Design the right-hand rail of a slide-in tray for a 3.5-inch drive, 200,000 a year. Taking x from the drive's centreline, z from its base and y from the rear face of the tray's front wall, the drive seats at x = 51 and is held by two 6-32 screws at z = 6.35, in either of two positions: y = 23 and 124.6, or y = 38 and 139.6. A plastic light guide, 3.35 mm thick, lies on the outer face and fills the room up to the bay's wall at x = 55.75; it starts at y = 1.5, reaches z = 18.1 and has 7.5 mm holes that clear the screws' heads in both positions. The guide's tongues, 1.2 x 7 mm, pass through at z = 7, y = 7, 45, 67.5, 94.5 and 117, its 1.5 mm pegs at y = 162, z = 6.6 and 11, and their heads stand 0.4 mm inside. Two 2 mm rivets join the rail to the front wall at x = 48, z = 5 and 14.5. The rail earths the drive and shares a docking force of 65 N.

The light guide takes 3.35 of the 4.75 mm beside the drive, which leaves 1.4 mm: 0.8 mm of stainless 304 and dimples 0.6 mm deep. The dimples hold the drive 0.2 mm clear of the guide's 0.4 mm heads.

With so little depth there is no room for a flange turned toward the drive. A shallow bead, 0.4 mm deep, stiffens the 19 mm web instead. Its ends curve, so it is pressed, not rolled: the rail is blanked, bead and dimples are pressed in one stroke, the holes are pierced, and the two tabs are then bent, one each way.

The tongue slots are 2 mm long for 1.2 mm tongues, so the plastic can grow along the steel; the peg holes, 1.6 mm, fix it at the rear. A tab at the front turns out over the guide's end and guards it. A second tab, bent inward, takes the rivets. The rear tip is tapered and rounded to enter the bay.

The part in OpenSCAD (millimetres):

```openscad
// Right rail.

$fn = 96;
eps = 0.01;

SEAT = 51; // from the middle to the dimples that the drive is screwed to
SCREW_D = 3.7;
SCREW_Z = 6.35;
SCREW_SPAN = 101.6;
SCREW_Y = [for (y = [23, 38], span = [0, SCREW_SPAN]) y + span];
DIMPLE_D = 5.4; // a 6-32 x 3/16 undercut flat head, 1.5 high, bears on this floor and enters the drive by 2.45
T = 0.8;
R = 0.8;
RIVET_HOLE = 2.1;
RIGHT_RIVETS = [[48, 5], [48, 14.5]];
RIGHT_TAB = 44.5;
SLOT = [2, 7.4];
SLOT_Z = 7;
// the shallow dimples keep the drive off the bead and the light guide's staked heads
STAND_OFF = 0.6;
STAND_RUN = 1.2;
RIGHT_X = SEAT + STAND_OFF + T;
RIGHT_H = 19;
RIGHT_L = 170;
RIGHT_TIP = [[154, RIGHT_H, 10], [RIGHT_L, 13.5, 5], [RIGHT_L, 3, 3], [163, 0, 5]];
RIGHT_PLAN = [
    [RIGHT_TAB, 0],
    [RIGHT_X, 0, R + T],
    [RIGHT_X, RIGHT_L],
    [RIGHT_X - T, RIGHT_L],
    [RIGHT_X - T, T, R],
    [RIGHT_TAB, T],
];
GUARD_Y = [3, 10];
GUARD_X = 54.8;
GUARD_Z = 23.2;
GUARD_SECTION = [
    [RIGHT_X - T, RIGHT_H - 1],
    [RIGHT_X - T, GUARD_Z, R + T],
    [GUARD_X, GUARD_Z],
    [GUARD_X, GUARD_Z - T],
    [RIGHT_X, GUARD_Z - T, R],
    [RIGHT_X, RIGHT_H - 1],
];
BEAD_LINE = [[10.5, 12.2], [14, 12.2], [30, 15], [138, 15], [152, 9], [156, 9]];
BEAD_BEND = 15;
// radius and depth of its groove, which lies outside
BEAD_R = 2.2;
BEAD_H = 0.4;
STAKE_SLOTS = [for (y = [7, 45, 67.5, 94.5, 117]) [y, SLOT_Z]];
PEGS = [[162, 11], [162, 6.6]];
PEG_HOLE = 1.6;

function xy(p) = [p[0], p[1]];
function unit(v) = v / norm(v);

// The arc of radius r that rounds corner p between its neighbours a and b.
function arc(a, p, b, r) =
    let (
        u = unit(a - p),
        v = unit(b - p),
        half = acos(u * v) / 2,
        way = unit(u + v),
        centre = p + way * r / sin(half),
        middle = atan2(-way[1], -way[0]),
        turn = (90 - half) * sign(cross(u, v)),
        steps = ceil((180 - 2 * half) * $fn / 360)
    )
    [for (i = [0 : steps])
        let (angle = middle + turn * (1 - 2 * i / steps))
        centre + r * [cos(angle), sin(angle)]];

// The points of a polygon; a point's third number rounds that corner.
function rounded(points) =
    let (n = len(points))
    [for (i = [0 : n - 1])
        let (p = points[i])
        each is_undef(p[2])
            ? [xy(p)]
            : arc(xy(points[(i + n - 1) % n]), xy(p), xy(points[(i + 1) % n]), p[2])];

// Stands a drawing of y and z up, with its height along x.
module side() {
    rotate([90, 0, 90]) children();
}

// The part of the bead's ball that sinks below the face.
module bead_cap(gap) {
    r = BEAD_R + gap;
    centre = r - BEAD_H;
    rim = acos(centre / r);
    steps = 6;
    rotate_extrude($fn = 48)
        polygon([
            [0, eps],
            for (i = [0 : steps])
                let (angle = rim * i / steps)
                [r * sin(angle), centre - r * cos(angle)],
            [r * sin(rim), eps],
        ]);
}

// What is pressed into the right rail from outside: the bead, with ball ends, and the dimples.
// A gap of 0 gives their hollows, one of T their tops.
module right_forms(gap) {
    last = len(BEAD_LINE) - 1;
    path = rounded([for (i = [0 : last])
        i == 0 || i == last ? BEAD_LINE[i] : [BEAD_LINE[i][0], BEAD_LINE[i][1], BEAD_BEND]]);

    translate([RIGHT_X - gap, 0, 0]) side() {
        for (i = [0 : len(path) - 2])
            hull() {
                translate(path[i]) bead_cap(gap);
                translate(path[i + 1]) bead_cap(gap);
            }
        for (y = SCREW_Y)
            translate([y, SCREW_Z, -STAND_OFF])
                cylinder(
                    h = STAND_OFF + eps,
                    r1 = DIMPLE_D / 2,
                    r2 = DIMPLE_D / 2 + STAND_RUN * (STAND_OFF + eps) / STAND_OFF
                );
    }
}

module rail() {
    difference() {
        union() {
            intersection() {
                linear_extrude(RIGHT_H) polygon(rounded(RIGHT_PLAN));
                side() linear_extrude(RIGHT_X + eps)
                    polygon(rounded(concat([[0, 0], [0, RIGHT_H]], RIGHT_TIP)));
            }

            // a tab that guards the light guide's front end
            translate([0, GUARD_Y[1], 0]) rotate([90, 0, 0])
                linear_extrude(GUARD_Y[1] - GUARD_Y[0]) polygon(rounded(GUARD_SECTION));

            right_forms(T);
        }
        right_forms(0);

        // the drive's screw holes, the slots and the peg holes
        side() linear_extrude(RIGHT_X + eps) {
            for (y = SCREW_Y) translate([y, SCREW_Z]) circle(d = SCREW_D);
            for (p = STAKE_SLOTS) translate(p) square(SLOT, center = true);
            for (p = PEGS) translate(p) circle(d = PEG_HOLE);
        }

        for (p = RIGHT_RIVETS)
            translate([p[0], -eps, p[1]]) rotate([-90, 0, 0])
                cylinder(h = T + 2 * eps, d = RIVET_HOLE);
    }
}

rail();
```
